On the nose of a small quadcopter a round video camera needs a shell that holds it and takes the knocks of a rough landing; four a year are wanted. Measured from the craft's centre and the underside of its 3 mm frame, the camera's front face is centred 117 mm ahead and 26 mm up, looking 15° above level; it is 44 mm across and 14 mm deep, warms up in use, and has an M2 thread, 5 mm deep, in each side 9 mm behind its face. The frame's nose is 40 mm wide, ends 100 mm ahead and has two M3 holes 14 mm to each side at 93 mm, its wider body begins at 86.5 mm, and the front propellers, 127 mm across, turn about points 102 mm to each side and 76 mm ahead.

I make it a hood, open at the back, that slips over the frame's nose: the 3 mm floor lies under the frame and the two M3 bolts clamp them together. The camera's lead leaves through the open back.

The front wall leans back by 15°, square to the view, with a 44.4 mm opening. The camera stands 1.5 mm proud of it. Screws through the sides, 9 mm behind its face, hold it.

At 52 mm wide the side walls are 3.8 mm thick, so an 8 mm screw, after 0.2 mm of play, reaches 4 mm into the 5 mm thread. The roof and front are 2.5 mm. This width still leaves about 13 mm to the propellers. The long edges are bevelled, and a 28 × 5 mm slot in the roof lets warm air out.

A hollow, leaning shape in such numbers suits powder printing. PA12 is tough enough to take a bump, and it is printed floor down.

The model, in build123d:

```python
"""Camera housing. The origin is under the craft's centre, 56 mm below the underside of its frame; the nose points to -y."""

import math
from build123d import *

UNDER = (Align.CENTER, Align.CENTER, Align.MAX)
CUT = Mode.SUBTRACT
M2_CLEAR = 2.4
M3_CLEAR = 3.4
CRAFT_Z = 56
NOSE_BOLTS = ((-14, -93), (14, -93))
HOUSING_W, HOUSING_TOP, HOUSING_BACK, HOUSING_WALL, HOUSING_FLOOR, HOUSING_FACET, HOUSING_CHIN, HOUSING_SLOT = 52, 109, -87, 2.5, 3, 7, 4.5, (28, 5)
CAMERA_AT, CAMERA_TILT, CAMERA_D, CAMERA_L, CAMERA_PROUD, CAMERA_PLAY, CAMERA_PIVOT = (0, -117, 82), 15, 44, 14, 1.5, 0.4, -9
CAMERA_PLACE = Pos(*CAMERA_AT) * Rot(90 - CAMERA_TILT, 0, 0)


def housing_side(inset, floor, back):
    """Side view of the camera housing, whose face leans back with the camera."""
    tilt = math.radians(CAMERA_TILT)
    top = HOUSING_TOP - inset
    with BuildSketch(Plane.YZ) as side:
        face = [(CAMERA_AT[1] + (CAMERA_PROUD + inset) / math.cos(tilt) + (z - CAMERA_AT[2]) * math.tan(tilt), z) for z in (top, floor)]
        Polygon((back, floor), (back, top), *face, align=None)
    return side.sketch


with BuildPart() as room:
    extrude(housing_side(HOUSING_WALL, CRAFT_Z, HOUSING_BACK + 1), amount=(CAMERA_D + CAMERA_PLAY) / 2, both=True)
    chamfer(room.edges().filter_by(Axis.Y).group_by(Axis.Z)[-1], HOUSING_FACET - HOUSING_WALL)
with BuildPart() as housing:
    extrude(housing_side(0, CRAFT_Z - HOUSING_FLOOR, HOUSING_BACK), amount=HOUSING_W / 2, both=True)
    chamfer(housing.edges().filter_by(Axis.Y).group_by(Axis.Z)[-1], HOUSING_FACET)
    chamfer(housing.edges().filter_by(Axis.Y).group_by(Axis.Z)[0], HOUSING_CHIN)
    fillet(housing.faces().sort_by(Axis.Y)[0].edges(), CAMERA_PROUD)
    add(room.part, mode=CUT)
    with Locations(CAMERA_PLACE):
        Cylinder((CAMERA_D + CAMERA_PLAY) / 2, CAMERA_L, align=UNDER, mode=CUT)
        with Locations(Pos(0, 0, CAMERA_PIVOT) * Rot(0, 90, 0)):
            Hole(M2_CLEAR / 2)
    with BuildSketch(Plane.XY.offset(HOUSING_TOP)):  # vent
        with Locations((0, CAMERA_AT[1] + CAMERA_L + HOUSING_WALL)):
            SlotOverall(*HOUSING_SLOT)
    extrude(amount=-HOUSING_WALL, mode=CUT)
    with Locations(*[(x, y, CRAFT_Z) for x, y in NOSE_BOLTS]):
        Hole(M3_CLEAR / 2, HOUSING_FLOOR)

result = housing.part
```
